This insulating body holds the live parts of a one-pole rail terminal, in a closed row at 630 V. Datum: x from mid-length, z from the foot's underside.
- Rail: G32, mouth 16.5 mm, lips 1.5 thick, one 6 higher.
- Two bars, 2 thick, underside z 29.3, 6.6 wide but 4.2 from each socket to the outer tip and in a short neck on the socket's inner side; x −28.3 to 1.45 and 6.15 to 28.3.
- Sockets: 5.9 diameter, x −14 and 13.5, top z 45.4.
- Clamp screws, x ±23.25: head 4.6, collar 4.9 ending at z 40.7; captive, turning in place.
- Yokes: 6.9 thick, x ±19.4 to ±27.4, moving within z 19.7 to 38.7.
- Wires enter at z 24.5 to 29.3; pull 80 N.
- Link: 10.5 × 6.6, z 23.7 to 40, slides from x 3.8 to −4.2 and mustn't lift out.
- −40 to 100 °C, V-0.
- At most 72 × 9 × 55 mm; 500,000 yearly.

Everything inside lies in one plane, so I leave one side open, close the other with a 0.8 mm back wall and let the next block cover the opening. The last block in the row has no such cover, so an end plate, pegged into its end walls, must close it before the row goes live. The 7.1 mm room leaves the yokes 0.1 mm a side. At this volume the body is injection moulded in PA6 V0, drawn toward the open side with 0.5° draft; slides form the screw shafts, socket wells and wire funnels. Cored cells keep the ribs near 1 mm.

The bars snap behind small lugs at their necks, under sprung fingers cut from the well walls. In each shaft two ribs stand 4.7 mm apart, so the 4.9 mm collar snaps past and stays below. A ledge at z 40.4 keeps the link down.

On the foot, a rigid hook takes the high lip. The latch for the low lip hangs on six parallel leaves, up to 11.6 mm long, which let it shift without tilting. The notches are 16.8 mm apart, for 0.3 mm of preload.

The model, in build123d:

```python
"""Housing."""

from math import copysign, cos, radians, sin, tan
from build123d import *

LENGTH, HEIGHT, PITCH = 65, 50, 7.9
BACK_WALL = 0.8
DRAFT, RIB = 0.5, 1
END, DEPTH = LENGTH / 2, PITCH - BACK_WALL
SIDE = DEPTH / 2
OPEN_SIDE, FLOOR = Plane.XZ.offset(SIDE), Plane.XZ.offset(-SIDE)
MID = -0.25  # middle of the link chamber and of the sockets
CLAMP_X, SOCKET_PITCH = 23.25, 27.5
SOCKET_XS = (MID - SOCKET_PITCH / 2, MID + SOCKET_PITCH / 2)
CHAMBER, WELL_OUT, WELL_W = 9.4, 18, 6.6  # the first two count from MID
BASE_Z, DECK_Z, CEILING_Z = 15.3, 22, 40.8
NUT_LEFT, NUT_RIGHT, POST_X, POCKET_X = -11, 10.35, 16, 27.5
SHAFT_D, TUBE_D, SHAFT_CHAMFER = 5.6, 7.5, 0.2
CATCH_D, CATCH_W, CATCH_LAND, CATCH_L = 4.7, 3, 3, 5  # two ribs, to +-0.05, that keep the clamp screw captive, also out of its thread
FUNNEL_IN, FUNNEL_OUT, FUNNEL_Z = (4.5, 4.8), (5.8, 6.6), 26.9  # gauge A5 of IEC 60947-1
PEG_AT, PEG_HOLE = (30.1, 34.8), 2  # for the pegs of an end plate
CORING_AT = (30.6, 31.9)  # hollows the end wall from behind
LUG_W, LUG_H, LUG_X = 0.7, 0.4, 2.65
BAR_PLAY = 0.12  # at the open side; the draft takes it up, so that the fingers hold both bars level
FINGER_TOP, FINGER_GAP, FINGER_Y = 33.1, 2.1, -2.9
LEDGE_Z, GUIDE_H, NUT_DROP = 40.4, 0.5, 0.3
LEDGE_H = 1.2  # reaches over the cap, and so keeps the link screw in its nut
STOP_H = 3  # the pad that stops the closed link
MARKER_AT, MARKER_LEAN, MARKER_PITCH, MARKERS = (29.25, 47.3), 14, 3.05, 4
LEAF_X, LEAF_PITCH, LEAF_SLOTS, LEAF_ROOT = 2.3, 2.4, 4, 14.6
MARK_DEPTH, FOOT_SETBACK = 0.1, 0.15
LIP_T, LIP_STEP, RAIL_MOUTH, PRELOAD = 1.5, 6, 16.5, 0.3
HOOK_X, HOOK_Z = -5.3, 12.5
LATCH_X, LATCH_Z, NOTCH_H = HOOK_X + RAIL_MOUTH + PRELOAD, HOOK_Z - LIP_STEP, LIP_T + 0.2
BAR_Z = 29.3
BAR_T = 2
BAR_TOP = BAR_Z + BAR_T
TONGUE_W = 4.2
M3 = 3
LINK_X = 3.8
LINK_L = 10.5
NUT_T = 3


def mirrored(corners, about=0):
    """The same corners on the other side of x = about, in the reverse order."""
    return [(2 * about - x, *rest) for x, *rest in reversed(corners)]


def across(corners):
    """The same corners on the other side of y = 0, in the reverse order."""
    return [(x, -y, *rest) for x, y, *rest in reversed(corners)]


def profile(corners):
    """A face from its corners: (x, y), or (x, y, radius) where one is round."""
    with BuildSketch() as sketch:
        with BuildLine():
            FilletPolyline([c[:2] for c in corners], radius=[c[2] if len(c) > 2 else 0 for c in corners], close=True)
        make_face()
    return sketch.sketch


def discs(places, over=0):
    """A disc for each (x, y, diameter)."""
    with BuildSketch() as sketch:
        for x, y, d in places:
            with Locations((x, y)):
                Circle((d + over) / 2)
    return sketch.sketch


def drafted(sketch, depth, plane=OPEN_SIDE):
    """The sketch, laid on the plane and extruded so that it narrows by the mould's draft."""
    prisms = [Solid.extrude(plane * face, plane.z_dir * depth) for face in sketch.faces()]
    return [p.draft([f for f in p.faces() if abs(f.normal_at().dot(plane.z_dir)) < 0.5], plane, copysign(DRAFT, depth)) for p in prisms]


SHOULDER = [(END - 0.5, BASE_Z), (END, 15.9, 0.5), (END, 36.8, 0.3), (31.7, 37.5), (28.8, 49.1), (29.25, 49.5, 0.2), (28.9, HEIGHT, 0.3)]
HOOK = [(-29.3, 12.7, 0.6), (-8.6, 12.7), (-8.2, HOOK_Z), (HOOK_X, HOOK_Z, 0.2), (HOOK_X, HOOK_Z - NOTCH_H, 0.2),
        (-6.1, 10.7, 0.2), (-6.1, 5.2, 7.5), (-1.95, 1.8, 0.55), (-0.5, LEAF_ROOT, 0.4)]
LATCH = [(0.4, LEAF_ROOT, 0.4), (0.8, 9, 45), (0.4, 3.2, 8), (0.4, 0, 1.3), (12.95, 0, 1.2), (12.95, 4.55, 0.5),
         (LATCH_X, LATCH_Z - NOTCH_H, 0.2), (LATCH_X, LATCH_Z, 0.2), (13.4, 6.9, 0.2), (13.2, 11, 20), (13.25, LEAF_ROOT, 0.8)]
HEEL = [(15.15, LEAF_ROOT, 0.4), (15.15, 7, 0.8)]
LEAF_SLOT = [(0.5, 3, 0.45), (0.8, 8.7, 65), (0.5, LEAF_ROOT, 0.45)]
SHORT_SLOT = [(10.95, 7.3, 0.8), (12.8, 7.3, 0.8), (12.7, 11, 20), (12.65, LEAF_ROOT, 0.8), (10.65, LEAF_ROOT, 0.8), (10.65, 11, 12)]
MARKER_NOTCH = [(1, 0.8), (-0.9, 0.8), (-1.3, 1.15, 0.15), (-1.7, 1.15, 0.15), (-2, 0.5), (-2.55, 0.5, 0.15)]
YOKE_CELL = [(POST_X + RIB, BAR_Z), (POST_X + RIB, DECK_Z + RIB), (18.8, DECK_Z + RIB), (26.1, 18.5), (POCKET_X, 18.5),
             (POCKET_X, 30.3), (28.6, 30.3), (28.6, 32.4), (POCKET_X, 32.4), (POCKET_X, 39.4), (27, 39.4), (27, 40.2),
             (26.2, CEILING_Z), (20.3, CEILING_Z), (19.9, 40.3), (19.4, 40.3), (19.4, CEILING_Z)]
YOKE_GUIDE = [(16.5, 22.5), (18.7, 22.5), (18.7, 41.2), (17.5, 41.2), (17.5, 28.8), (16.5, 28.8)]
CHAMBER_WALL = [(MID + CHAMBER, BAR_TOP), (MID + CHAMBER, 42.9), (8.25, 44.3, 0.5), (8.25, 45.6, 0.2),
                (MID + CHAMBER, 45.6), (MID + CHAMBER, 47.1), (8.6, 47.1, 0.2), (9.75, HEIGHT + 1)]
BRACE_CELL = [(POST_X + RIB, 15.6, 0.5), (POCKET_X, 15.6, 0.7), (POCKET_X, 17.6, 0.6), (25.9, 17.6), (18.5, DECK_Z, 0.5), (POST_X + RIB, DECK_Z, 0.6)]
END_CELL = [(POCKET_X + RIB, 15.9, 0.5), (END - RIB, 16.7), (END - RIB, 19.7), (29.2, 21.8, 0.4), (POCKET_X + RIB, 21.8, 0.3)]
NUT_CELL = [(NUT_LEFT, DECK_Z + RIB), (NUT_RIGHT, DECK_Z + RIB), (NUT_RIGHT, BAR_TOP), (NUT_LEFT, BAR_TOP)]
DECK_CELL = [(-POST_X, 16, 0.5), (POST_X, 16, 0.5), (POST_X, 28.4), (15.5, 28.4), (15.5, BAR_TOP), (NUT_RIGHT + RIB, BAR_TOP),
             (NUT_RIGHT + RIB, DECK_Z), (NUT_LEFT - RIB, DECK_Z), (NUT_LEFT - RIB, BAR_TOP), (-POST_X, BAR_TOP)]
SLIT_LOW, SLIT_HIGH, SLIT_R = 13.5, 14.55, 0.45
FOOT_CELLS = [
    [(-29, SLIT_LOW, SLIT_R), (-14, SLIT_LOW, SLIT_R), (-14, SLIT_HIGH, SLIT_R), (-21.5, SLIT_HIGH, 0.3), (-21.5, 16), (-23.1, 16),
     (-23.1, SLIT_HIGH, 0.3), (-29, SLIT_HIGH, SLIT_R)],
    [(-12.9, SLIT_LOW, SLIT_R), (HOOK_X, SLIT_LOW, SLIT_R), (HOOK_X, SLIT_HIGH, SLIT_R), (-12.9, SLIT_HIGH, SLIT_R)],
    [(-4.1, 11.5, 0.4), (-1.8, 11.5, 0.4), (-1.5, SLIT_HIGH, 0.5), (-4.1, SLIT_HIGH, 0.5)],
    [(-5.15, 10, 0.3), (-5.15, 6.4, 6), (-3.3, 4.1, 0.4), (-2.6, 4.1, 0.4), (-1.95, 10.5, 0.4), (-4.2, 10.5, 0.4)],
    [(2.4, 0.85), (10.95, 0.85), (10.95, 1.95, 0.9), (12.15, 1.95), (12.15, 3.9, 0.5), (10.8, 3.9, 0.4), (10.8, 2.2, 0.9), (2, 2.2), (2.4, 1.7, 0.6)],
    [(16.1, 8.8, 0.4), (26.2, 13.6, 0.4), (26.2, SLIT_HIGH, 0.4), (16.1, SLIT_HIGH, 0.4)],
]
WALL_PADS = [(18.05, 48.6, 1.5), (17.75, 36.3, 1.2), (9.15, 36.3, 1.1)]
RIB_PADS = [*WALL_PADS, *mirrored(WALL_PADS, MID), (31.25, 16.5, 1.5), (-31.25, 16.5, 1.5), (15.9, 28.4, 1), (-16.7, 22.4, 1.2), (18.7, 22.3, 1.2)]
END_PADS = [(27.75, 48.8, 1), (28.65, 45.6, 0.9), (29.4, 42.65, 0.9), (30.15, 39.7, 0.9), (29.45, 31.6, 1), (28.7, 22.6, 1.3)]
CATCH_PADS = [(9, 44.8, 1), (9.4, 47.7, 0.8)]
FLAT_PADS = [*END_PADS, *mirrored(END_PADS), *CATCH_PADS, *mirrored(CATCH_PADS, MID), (-16.5, 28.3, 1.1), (10.85, 28.3, 1.1)]
FOOT_PADS = [(-29.75, 14.3, 1.1), (-13.45, 13.4, 1), (-1.5, 11, 1), (-2.55, 3.25, 1.1), (1.45, 1.2, 1.3), (11.9, 1.05, 1.3), (10.9, 6.8, 1),
             (15.95, 8.3, 1.1), (27.3, 14.2, 1.3), *[(LEAF_X + i * LEAF_PITCH, z, 1.2) for i in (0.5, 2.5) for z in (3, LEAF_ROOT)]]
FLOOR_PADS = [(MID - 4.9, 20.4, 1.9), (MID + 4.9, 20.4, 1.9), (-10, 28.3, 1.4)]
LEDGE_PADS = [(x, LEDGE_Z + 0.8, 1.3) for x in (-4.5, 4.5)]


def housing_blank():
    """The housing's outside, with the leaves of its foot, before any cell is cored."""
    with BuildSketch() as outline:
        add(profile(SHOULDER + mirrored(SHOULDER) + HOOK + LATCH + HEEL))
        with Locations([(LEAF_X + i * LEAF_PITCH, 0) for i in range(LEAF_SLOTS)]):
            add(profile(LEAF_SLOT + mirrored(LEAF_SLOT)), mode=Mode.SUBTRACT)
    with BuildPart() as blank:
        add(drafted(outline.sketch, -PITCH))
        with BuildSketch(FLOOR.offset(-BACK_WALL)):
            with Locations(CORING_AT, *mirrored([CORING_AT])):
                Circle(PEG_HOLE / 2)
        extrude(amount=3 * PEG_HOLE, taper=DRAFT, mode=Mode.SUBTRACT)
    return blank.part


def well(x):
    """The room for a test socket, open at the top and flared at its mouth."""
    slope = tan(radians(DRAFT))
    with BuildPart() as room:
        for drop, flare in ((0, 0.8), (0.7, 0), (HEIGHT - BAR_TOP, 0)):
            with BuildSketch(Plane.XY.offset(HEIGHT - drop)):
                with Locations((x, SIDE + 0.05 - drop * slope)):
                    Rectangle(WELL_W + flare - 2 * drop * slope, PITCH, align=(Align.CENTER, Align.MAX))
        loft(ruled=True)
    return room.part


def shaft(x):
    """The room for a clamp screw's head. Its collar snaps in under two ribs; backed out too far, it rises between them and is gripped there."""
    mouth, low, slope = SHAFT_D / 2 + 0.05, CEILING_Z - 0.5, tan(radians(DRAFT))
    with BuildPart() as ribs:
        with BuildSketch(Plane.XZ):
            Polygon((CATCH_D / 2 - (CEILING_Z - low) * slope, low), (mouth, low), (mouth, CEILING_Z + CATCH_L),
                    (CATCH_D / 2 + CATCH_LAND * slope, CEILING_Z + CATCH_LAND), align=None)
        revolve()
        with BuildSketch(Plane.XY.offset(low)):
            Rectangle(CATCH_W, PITCH)
        extrude(amount=HEIGHT - low, taper=DRAFT, mode=Mode.INTERSECT)
    with BuildPart() as room:
        with BuildSketch(Plane.XZ):
            Polygon((0, low), (mouth - (HEIGHT - low) * slope, low), (mouth, HEIGHT - SHAFT_CHAMFER),
                    (mouth + SHAFT_CHAMFER, HEIGHT), (0, HEIGHT), align=None)
        revolve()
        add(ribs.part, mode=Mode.SUBTRACT)
    return Pos(x, 0, 0) * room.part


def funnel(side):
    """The wire entry in the end face on that side."""
    with BuildPart() as room:
        for x, size, radius in ((POCKET_X - 0.2, FUNNEL_IN, 1), (END, FUNNEL_OUT, 1.8)):
            with BuildSketch(Plane.YZ.offset(side * x)):
                with Locations((0, FUNNEL_Z)):
                    RectangleRounded(*size, radius)
        loft()
    return room.part


# Cells for yokes, bars and link, and those that core the base
with BuildSketch() as cells:
    for side in (1, -1):
        wall = WELL_OUT + side * MID
        for corners in (YOKE_CELL + [(wall, CEILING_Z), (wall, BAR_Z)], BRACE_CELL, END_CELL):
            add(profile(corners if side > 0 else mirrored(corners)))
    for corners in (CHAMBER_WALL + mirrored(CHAMBER_WALL, MID), NUT_CELL, DECK_CELL, *FOOT_CELLS):
        add(profile(corners))
    with Locations((0, BAR_Z - 0.05)):
        Rectangle(2 * CLAMP_X, BAR_T + BAR_PLAY, align=(Align.CENTER, Align.MIN))
    add(discs(RIB_PADS), mode=Mode.SUBTRACT)

# Notches for marker tags
lean = radians(MARKER_LEAN)
with BuildSketch() as notches:
    with Locations([Location((MARKER_AT[0] + i * MARKER_PITCH * sin(lean), MARKER_AT[1] - i * MARKER_PITCH * cos(lean)), MARKER_LEAN)
                    for i in range(MARKERS)]):
        add(profile(MARKER_NOTCH + across(MARKER_NOTCH)))
    mirror(about=Plane.YZ)

# Cells beside the screw shafts, which leave a tube round each
with BuildSketch() as beside:
    for side in (1, -1):
        x0, x1, z0, z1 = MID + side * WELL_OUT, side * (CLAMP_X - 1), CEILING_Z + BACK_WALL, HEIGHT - RIB
        add(profile([(x0, z0), (x1, z0), (x1, z1), (x0, z1)]))
    add(discs(RIB_PADS), mode=Mode.SUBTRACT)
web = [(TUBE_D / 2 - 0.01, -0.3), (TUBE_D / 2 + 0.1, PITCH)]
with BuildPart() as shaft_cells:
    add(drafted(beside.sketch, -DEPTH))
    with BuildSketch(Plane.XY.offset(CEILING_Z)):
        with Locations((CLAMP_X, 0), (-CLAMP_X, 0)):
            Circle(TUBE_D / 2)
            Polygon(*web, *mirrored(web), align=None)
    extrude(amount=HEIGHT - CEILING_Z, mode=Mode.SUBTRACT)

# Slots that turn the foot of each well wall into a springy finger, and low ribs under the sockets
with BuildSketch() as slots:
    with Locations([(x + side * (WELL_W + RIB) / 2, FINGER_TOP + FINGER_GAP / 2) for x in SOCKET_XS for side in (1, -1)]):
        Rectangle(2 * RIB, FINGER_GAP)
with BuildSketch() as braces:
    with Locations([(x, DECK_Z + RIB / 2 + 0.05) for x in SOCKET_XS]):
        Rectangle(5.4, RIB)

# The pad on the back wall that the nut meets when the link is closed
with BuildSketch() as stop:
    with Locations((LINK_X + LINK_L / 2 + 0.05, BAR_Z - 0.4)):
        Rectangle(2 * RIB, NUT_T, align=(Align.MIN, Align.MAX))

with BuildPart() as housing:
    add(housing_blank())
    add(drafted(cells.sketch, -DEPTH) + drafted(notches.sketch, -DEPTH) + drafted(profile(SHORT_SLOT), -PITCH), mode=Mode.SUBTRACT)
    add(shaft_cells.part, mode=Mode.SUBTRACT)
    for side, x in zip((-1, 1), SOCKET_XS):
        add([well(x), shaft(side * CLAMP_X), funnel(side)], mode=Mode.SUBTRACT)
    add(drafted(slots.sketch, GUIDE_H - DEPTH), mode=Mode.SUBTRACT)
    add(drafted(braces.sketch, DEPTH - 1.5, FLOOR) + drafted(stop.sketch, STOP_H, FLOOR))

    # The fingers' lead-in
    with BuildSketch(Plane.YZ):
        Polygon((-SIDE, BAR_TOP), (FINGER_Y + 0.6, BAR_TOP), (FINGER_Y, BAR_TOP + 0.5), (FINGER_Y, FINGER_TOP - 0.4),
                (FINGER_Y + 0.6, FINGER_TOP + 0.1), (-SIDE, FINGER_TOP + 0.1), align=None)
    extrude(amount=WELL_OUT + 1, both=True, mode=Mode.SUBTRACT)

    # Lugs on the ribs: each bar snaps over the front ones and seats on the rear ones
    seat = TONGUE_W / 2 + 0.1
    with BuildSketch([Plane.YZ.offset(x + side * LUG_X) for x in SOCKET_XS for side in (1, -1)]):
        with Locations((0, BAR_Z)):
            Polygon((-SIDE, -0.3), (-seat, -0.3), (-seat, LUG_H), (-seat - LUG_H, LUG_H), (-SIDE, 0), align=None)
            Polygon((seat, -0.3), (SIDE, -0.3), (SIDE, RIB), (seat, RIB), align=None)
    extrude(amount=LUG_W / 2, both=True)

    # Guides on the back wall: under the link nut, beside each yoke, and over the cap
    with BuildSketch(FLOOR):
        with Locations((MID, BAR_Z - NUT_T - NUT_DROP - RIB / 2)):
            Rectangle(NUT_RIGHT - NUT_LEFT + RIB, RIB)
    extrude(amount=SIDE - M3 / 2 - 0.35)
    with BuildSketch(FLOOR):
        add(profile(YOKE_GUIDE))
        mirror(about=Plane.YZ)
    extrude(amount=GUIDE_H)
    with BuildSketch(Plane.YZ.offset(MID)):
        with Locations((SIDE, LEDGE_Z)):
            Polygon((0, 0), (0, 5), (-LEDGE_H, 1.6), (-LEDGE_H, 0), align=None)
    extrude(amount=CHAMBER + 0.3, both=True)

    # Reliefs in the end walls, and holes for an end plate's pegs
    with BuildSketch(OPEN_SIDE):
        with Locations((POCKET_X, 35.7), (-POCKET_X, 35.7)):
            Rectangle(1.1, 7.2)
    extrude(amount=-RIB, mode=Mode.SUBTRACT)
    for radius, depth, taper in ((PEG_HOLE / 2, 3 * PEG_HOLE, DRAFT), (PEG_HOLE / 2 + 0.15, 0.3, 45)):
        with BuildSketch(OPEN_SIDE):
            with Locations(PEG_AT, *mirrored([PEG_AT])):
                Circle(radius)
        extrude(amount=-depth, taper=taper, mode=Mode.SUBTRACT)

    # The foot is a little thinner than the body, so that its leaves don't rub the next block
    with BuildSketch(OPEN_SIDE):
        Rectangle(LENGTH, 2 * BASE_Z)
    extrude(amount=-FOOT_SETBACK, mode=Mode.SUBTRACT)

    # Ejector marks
    for plane, marks in ((OPEN_SIDE, discs(RIB_PADS, 0.1) + discs(FLAT_PADS)), (OPEN_SIDE.offset(-FOOT_SETBACK), discs(FOOT_PADS)),
                         (FLOOR, discs(FLOOR_PADS)), (FLOOR.offset(LEDGE_H), discs(LEDGE_PADS))):
        with BuildSketch(plane):
            add(marks)
        extrude(amount=-MARK_DEPTH, mode=Mode.SUBTRACT)

result = housing.part
```
